The electrical tower of a plate washer needs its upper closure, which also holds the keypad.

Datum: tower's rear left corner at bench level, seen from behind; x right, y front, z up.

- Casing below: outline 124 x 366 mm at z 4, corners R5, walls 3 mm leaning in 0.6 degrees. Its rim follows a side-view arc of radius 520, crest z 166 at y -10, down to z 76 at y 282, then runs level to the front. From y 250 forwards a 4 mm tongue stands on it, 2.9 mm inside the outer face.
- Keypad plate: 102 x 76 x 1.5 mm, middle at x 62, y 186.5, z 165.7, sloping 13.4 degrees to the front; boards 84 x 63 mm behind it.
- Rear panel: y 4.7 to 6.2, M3 nut at x 62, z 157.5.
- Pillar with M3 stud: top at x 62, y 345, z 59.5.
- Lead screw inside: up to z 140 at x 79, y 157.
- Ceiling z 200; splashes, ethanol.
- 1,000 a year.

A curved shell with a keypad seat, bosses and locating ribs in one piece justifies a moulding tool at 1,000 a year. PC-ABS V0 suits a cover over mains parts; its skin is 2.5 mm.

The roof is an arc of radius 470 with its crest at z 180.5. It runs down the front to the casing's rim, with a 0.4 mm gap, and covers the tongue so that drips stay outside there. Behind y 250 no tongue stands, and a spill on the roof would seep through an open 0.4 mm gap towards the mains parts. So that stretch of the rim, along both sides and across the back, gets a 1.3 mm bead of neutral alkoxy silicone, laid before the top goes on; pressed to 0.4 mm, it spreads to 3.3 mm and fills the 3 mm wall's width. The bead laps the tongue's ends by 5 mm. Whoever opens the tower slits it with a blade, and lays a new one before closing.

The keypad lies in a pocket whose walls stand upright although its floor slopes, so the tool opens straight up. An 87 x 66 mm opening lets the boards through and leaves a ledge of about 7.5 mm at each side.

Four 2.4 mm ribs stand on the rim and reach inside it, which sets height and sideways position. At the front a long boss, cored to 4 mm, meets the pillar and takes a threaded insert. The rear screw hole is drilled after moulding, which saves a slide. A lug behind the panel receives the screw's tip.

The part in CadQuery (millimetres):

```python
"""Tower top."""

import cadquery as cq
from math import asin, cos, degrees, radians, tan

M3 = 3.4
THIN = 1.5
DEPTH = 366
TOWER_W = 124
SKIRT_Z = 4
DECK_Z = 76
WALL, SKIN, DRAFT, CORNER = 3, 2.5, 0.6, 5
ROOT_R = 0.6
TOWER_ARC, TOWER_SEAM = (78, 180.5, 470), (-10, 166, 520)
TOP_X = TOWER_W / 2
PILLARS, PILLAR_H = [(258, 180), (258, 320), (TOP_X, 345)], 50
FOOT_H = 8
FLOOR_Z = FOOT_H + THIN
PANEL_Y = 4.7
TOP_SCREW = (TOP_X, 157.5)
SEAM_GAP = 0.4  # filled with a bead of silicone where the casing has no tongue
PAD_Y = 187
PAD_W = 102
PAD_L = 76
PAD_TILT = degrees(asin((PAD_Y - TOWER_ARC[0]) / TOWER_ARC[2]))
PAD = (
    cq.Location((TOP_X, TOWER_ARC[0], TOWER_ARC[1] - TOWER_ARC[2]), (1, 0, 0), -PAD_TILT)
    * cq.Location((0, 0, TOWER_ARC[2] - 2))
    * cq.Location((0, 0, 0), (0, 0, 1), 180)
)


def about(middle, size):
    return middle - size / 2, middle + size / 2


def prism(xs, ys, zs, r=CORNER, inset=0, lean=DRAFT):
    """A block with round corners that narrows from the first z to the second."""
    base = cq.Plane((sum(xs) / 2, sum(ys) / 2, zs[0]), (1, 0, 0), (0, 0, zs[1] - zs[0]))
    plan = cq.Sketch().rect(xs[1] - xs[0] - 2 * inset, ys[1] - ys[0] - 2 * inset)
    if r:
        plan = plan.vertices().fillet(max(r - inset, min(r, 2.5))).reset()
    return cq.Workplane(base).placeSketch(plan).extrude(abs(zs[1] - zs[0]), taper=lean)


def under(arc, inset=0):
    """All that lies under an arc of the side view."""
    y, z, r = arc
    side = cq.Plane((-100, y, z - r), (0, 0, -1), (1, 0, 0))
    return cq.Workplane(side).circle(r - inset).extrude(500)


def boss(x, y, zs, d=7):
    height = abs(zs[1] - zs[0])
    cone = cq.Solid.makeCone(
        d / 2 + height * tan(radians(DRAFT)), d / 2, height,
        cq.Vector(x, y, zs[0]), cq.Vector(0, 0, zs[1] - zs[0]),
    )
    return cq.Workplane(obj=cone)


def roofed(solid, r):
    """The solid with the edges between its walls and its top rounded."""
    return solid.faces(">Z").edges().fillet(r)


def rooted(body, part, r):
    """The body with the part joined to it and the edges where they meet rounded."""
    joined = body.union(part)
    old = cq.Compound.makeCompound(body.edges().vals() + part.edges().vals())

    def is_new(edge):
        middle = cq.Vertex.makeVertex(*edge.positionAt(0.5).toTuple())
        return old.distance(middle) > 0.01

    return joined.edges().filter(is_new).fillet(r)


def tower_prism(inset=0, r=CORNER):
    return prism((0, TOWER_W), (0, DEPTH), (SKIRT_Z, 190), r, inset)


def below_tower_seam(inset=0):
    deck = cq.Workplane(origin=(-10, -10, 0)).box(300, 400, DECK_Z - inset, centered=False)
    return under(TOWER_SEAM, inset).union(deck)


def pad_well(width, length, shift, depth):
    """An upright pocket on the keypad's outline, down to a floor parallel with the keypad."""
    x, y, z = (PAD * cq.Location((0, shift, -THIN))).toTuple()[0]
    well = prism(about(x, width + 0.6), about(y, length * cos(radians(PAD_TILT)) + 0.6), (z + 25, z - 30), 3)
    floor = cq.Plane(PAD * cq.Location((0, 0, -depth)))
    return well.intersect(cq.Workplane(floor).rect(300, 300).extrude(100))


inner, feet = under(TOWER_ARC, 1), []

top = roofed(tower_prism().intersect(under(TOWER_ARC)), 2)
top = top.cut(roofed(tower_prism(SKIN, CORNER + 0.7).intersect(under(TOWER_ARC, SKIN)), SKIN / 2))
top = rooted(top, pad_well(PAD_W + 2 * SKIN, PAD_L + 2 * SKIN + 2, 0, THIN + SKIN).intersect(inner), 1)

# ribs that stand on the casing's rim and enter it
for xs in ((2.8, 8), (TOWER_W - 8, TOWER_W - 2.8)):
    for y, z in ((30, 160), (235, 100)):
        mouth = about(TOP_X, TOWER_W - 2 * (WALL + 0.15 + (z + 6 - SKIRT_Z) * tan(radians(DRAFT))))
        rib = prism(xs, about(y, 2.4), (min(z + 54, 182), z), 0, lean=0.5).intersect(inner)
        feet += [rib.cut(below_tower_seam()), rib.intersect(prism(mouth, about(y, 20), (z + 8, z - 1)))]
        top = rooted(top, rib, ROOT_R)

top = (
    top.cut(below_tower_seam(-SEAM_GAP))
    .cut(pad_well(PAD_W + 0.5, PAD_L + 1.8, 0.3, THIN))
    .cut(pad_well(87, 66, 2.2, 20))
)
for foot in feet:
    top = top.union(foot)

lug = prism(about(TOP_X, 12), (PANEL_Y + 3.4, PANEL_Y + 6.4), (180, TOP_SCREW[1] - 6), 0)  # for the rear screw's tip
top = rooted(top, lug.intersect(inner), ROOT_R)
top = rooted(top, boss(*PILLARS[2], (105, FLOOR_Z + PILLAR_H), 8).intersect(inner), ROOT_R)

top = top.cut(cq.Workplane("XZ", origin=(TOP_X, 0, TOP_SCREW[1])).circle(M3 / 2).extrude(-15))
top = top.cut(cq.Workplane("XY", origin=(*PILLARS[2], FLOOR_Z + PILLAR_H)).circle(4 / 2).extrude(32))

result = top
```
